We need the middle section of a servo's housing, 20,000 a year. It surrounds the motor and must carry away its heat: 4.7 W continuously, 50 W for 2 s, in air at 40 °C.

Datum is the centre of its lower face, x toward the motor. The neighbours above and below are 65.8 × 30 mm outside, 31 mm apart, and ours runs flush with them. Each has a locating lip, 64 × 28.2 mm and 1.3 high, that enters our end. The motor, 24.4 across, stands at x 15.3 from z 0.9 up. At (±29.4, ±11.5) 2.5 mm screws pass right through, and 4.5 mm sleeves round them enter 4.5 mm from both ends. Two 4 mm bosses enter 2.9 mm from the top at (−8.6, ±12). The lead's rubber sleeve needs an opening 5.2 wide and 4 high at the foot of the −x end. Leave the −x half open for a capacitor and wiring.

Heat decides the material, and a section that is the same from end to end decides the process: 6063-T6, extruded through its own die, sawn to 31 mm and anodised. Milling each one from solid would waste most of the block, and 20,000 a year pays for a die.

The walls are 2 mm. A cradle with 2.2 mm walls wraps the motor and merges into both side walls, so heat reaches the outside directly. It is open over 84° toward the motor end, which leaves the section two hollows instead of three. The die leaves 0.25 mm a side, and boring to 24.5 mm brings the gap to 0.05 mm a side, thin enough for heat paste.

Four 4.7 mm channels for the screws and their sleeves come free with the section. Apart from the bore, only the ends need milling: rebates 1.5 deep that leave a 0.8 mm outer lip, two 4.3 mm reliefs for the bosses, and the notch for the lead.

The part in CadQuery (millimetres):

```python
"""Middle case. Z = 0 lies 4.5 below the brief's datum: the lower face is at Z = 4.5."""

from math import cos, radians, sin
import cadquery as cq


class Gear:
    """Involute spur teeth; the profile shift is in modules."""

    def __init__(self, module, teeth, shift=0):
        self.module = module
        self.teeth = teeth
        self.shift = shift

    @property
    def pitch_d(self):
        return self.module * self.teeth


def centres(pinion, wheel):
    return (pinion.pitch_d + wheel.pitch_d) / 2


LENGTH = 65.8
WIDTH = 30
CASE_Z = 4.5
DECK_Z = 35.5
CORNER_R = 1.2
EDGE_BREAK = 0.2
LEAD_IN = 0.3
PLAY = 0.1  # a side at the case joints
MOTOR_PINION, FIRST_WHEEL = Gear(0.3, 14, 0.3), Gear(0.3, 88, -0.3)
MOTOR_X = centres(MOTOR_PINION, FIRST_WHEEL)
TOP_SCREW_X = -8.6
TOP_SCREW_Y = 12
TOP_SCREWS = [(TOP_SCREW_X, side * TOP_SCREW_Y) for side in (1, -1)]
CASE_SCREW_X = 29.4
CASE_SCREW_Y = 11.5
CASE_SCREWS = [(i * CASE_SCREW_X, j * CASE_SCREW_Y) for i in (-1, 1) for j in (-1, 1)]
CASE_WALL, CASE_LIP, REBATE, REBATE_R = 2, 0.8, 1.5, 1.6
CRADLE_BORE, CRADLE_STOCK, CRADLE_WALL, CRADLE_MOUTH = 24.5, 0.25, 2.2, 84
CHANNEL_D, DIE_R = 4.7, 0.5
RELIEF_D, RELIEF_Z = 4.3, 32.3
NOTCH_W, NOTCH_H = 5.2, 4


def above(z, x=0):
    return cq.Workplane("XY", origin=(x, 0, z))


def polar(r, angle):
    return r * cos(angle), r * sin(angle)


def outline(z, height, inset=0, r=CORNER_R):
    """The case's plan, drawn in by inset and extruded from a level."""
    return (
        above(z)
        .rect(LENGTH - 2 * inset, WIDTH - 2 * inset)
        .extrude(height)
        .edges("|Z")
        .fillet(r)
    )


def bore(d, z0, z1, lead=LEAD_IN):
    """What a round hole takes away, from its mouth at z0, with a lead-in, to z1."""
    way = 1 if z1 > z0 else -1
    return (
        cq.Workplane("XZ")
        .polyline([(0, z0), (d / 2 + lead, z0), (d / 2, z0 + way * lead), (d / 2, z1), (0, z1)])
        .close()
        .revolve(360, (0, 0, 0), (0, 1, 0))
    )


def case_hollow(height):
    """The section's hollow: bay for the capacitor and wiring, open motor cradle and four screw channels."""
    reach, mouth = CRADLE_BORE / 2 + CRADLE_WALL + DIE_R, radians(CRADLE_MOUTH / 2)
    wedge = [(0, 0)] + [polar(reach, mouth * k / 2) for k in range(-2, 3)]
    return (
        above(CASE_Z)
        .rect(LENGTH - 2 * CASE_WALL, WIDTH - 2 * CASE_WALL)
        .extrude(height)
        .union(above(CASE_Z).pushPoints(CASE_SCREWS).circle(CHANNEL_D / 2).extrude(height))
        .cut(above(CASE_Z, MOTOR_X).circle(CRADLE_BORE / 2 + CRADLE_WALL).extrude(height))
        .union(above(CASE_Z, MOTOR_X).circle(CRADLE_BORE / 2 - CRADLE_STOCK).extrude(height))
        .union(above(CASE_Z, MOTOR_X).polyline(wedge).close().extrude(height))
    )


def inner_corner(edge):
    c = edge.Center()
    return abs(c.x) < LENGTH / 2 - CORNER_R - PLAY and abs(c.y) < WIDTH / 2 - CORNER_R


case = (
    outline(CASE_Z, DECK_Z - CASE_Z)
    .faces("<Z or >Z")
    .edges()
    .chamfer(EDGE_BREAK)
    .cut(case_hollow(DECK_Z - CASE_Z))
    .edges("|Z")
    .filter(inner_corner)
    .fillet(DIE_R)
)

# Rebates for the lips of deck and bottom cover
case = case.cut(outline(CASE_Z, REBATE, CASE_LIP, REBATE_R))
case = case.cut(outline(DECK_Z, -REBATE, CASE_LIP, REBATE_R))
case = case.cut(above(RELIEF_Z).pushPoints(TOP_SCREWS).circle(RELIEF_D / 2).extrude(DECK_Z - RELIEF_Z))
case = case.cut(bore(CRADLE_BORE, DECK_Z - REBATE, CASE_Z).translate((MOTOR_X, 0, 0)))

# Grommet notch
case = case.cut(above(CASE_Z, -LENGTH / 2).rect(4 * CASE_WALL, NOTCH_W).extrude(NOTCH_H))

result = case
```
